The filler of a drone's 20 litre spray tank must not leak when the aircraft tilts or brakes. This seal lies between the neck's flat end, a plastic ring from 94 to 106 mm in diameter, and the flat inside of a hand-tightened screw cap, whose recess there is 108.6 mm across. The liquid, water with crop chemicals, presses with only 0.03 bar, the cap is opened at every filling, and 100 seals are needed a year plus spares.

At 0.03 bar the seal needs little pressure, but it must cope with chemicals, uneven plastic faces and thousands of openings. EPDM stands up well to water-based sprays and recovers after being squeezed.

A flat ring is enough, so it is die cut from 1.5 mm sheet; a moulded profile would need a tool for 100 pieces a year. At 94 to 108 mm it covers the neck's whole face and doesn't narrow the opening. The cap's recess leaves 0.3 mm round it, which keeps it centred.

Screwed down by hand, the cap must squeeze it by about 0.3 mm, a fifth of its thickness, to take up the waviness of the neck. Solid EPDM of 60 Shore A is too stiff for that: it needs at least 1 MPa, which is 1.9 kN on the neck's 1885 mm² and, with friction of 0.2, about 40 N m at the cap, where a hand gives some 10. So the sheet must be closed-cell EPDM sponge, 1.5 mm thick, that yields by a fifth at about 0.08 MPa. That takes 150 N, or 3 N m at the cap, and still presses far harder than the liquid's 0.003 MPa.

CAD program (CadQuery, mm):

```python
"""Cap gasket."""

import cadquery as cq

FILLER_THREAD = 108
CAP_GASKET_T = 1.5
NECK_WALL = 7

result = (
    cq.Workplane("XY")
    .circle(FILLER_THREAD / 2)
    .circle(FILLER_THREAD / 2 - NECK_WALL)
    .extrude(CAP_GASKET_T)
)
```
